A signal lamp sits on a circuit board inside each motor pod of a drone. Its light must reach observers below and to the side, through the pod's metal cover.

- Datum: the cover's inner face and the centre of its 15 mm hole. The cover is 1.5 mm thick.
- The lamp's board lies 3.5 mm above the inner face.
- On the inner face, a raised strip begins 10 mm from the centre.
- On the outer face, cooling fins 3 mm high begin 11 mm from the centre, on the strip's side.
- The part must not fall out under vibration, and must keep rain out of the hole.
- No load. Sun, rain, and grit thrown up in landing.
- Six per aircraft, 360 a year.

Opal acrylic stands sun well and takes a polish. The shape is fully round and small, so it is turned from rod, parted off and polished; 360 a year hardly pay for an optical mould.

The body is 14.9 mm across, which leaves 0.05 mm all round in the hole. An 18 mm flange, 1 mm thick, lies on the cover's inner face. It gives the glue a flat, sealed land, and the lens cannot drop out even if the bond lets go. Its edge is 1 mm clear of the raised strip, and 2.5 mm remain to the board.

Outside, a crown stands 3 mm proud of the cover, where it can be seen from the side, and water drips off it. On the strip's side the fins are as high as the crown, and hide it from a view flat along the cover.

The rod is opal because a clear, polished crown would gather the light: from a small lamp over the centre it would leave within about 35° of the lens's axis, where a flush window would pass it out to about 65°, and the observers to the side would be missed. Opal acrylic scatters the light, so that the whole crown glows, at the cost of some brightness straight below.

CAD program (build123d, mm):

```python
"""Lens, turned from opal acrylic, which scatters the lamp's light to the side."""

from build123d import *

COVER_T = 1.5
LENS_D, LENS_FLANGE_D, LENS_FLANGE_T, LENS_CROWN = 15, 18, 1, 3

body, flange = LENS_D / 2 - 0.05, LENS_FLANGE_D / 2
with BuildPart() as lens:
    with BuildSketch(Plane.XZ):
        with BuildLine():
            Polyline((0, -COVER_T - LENS_CROWN), (0, LENS_FLANGE_T), (flange, LENS_FLANGE_T), (flange, 0), (body, 0), (body, -COVER_T))
            TangentArc((0, -COVER_T - LENS_CROWN), (body, -COVER_T), tangent=(1, 0))
        make_face()
    revolve(axis=Axis.Z)

result = lens.part
```
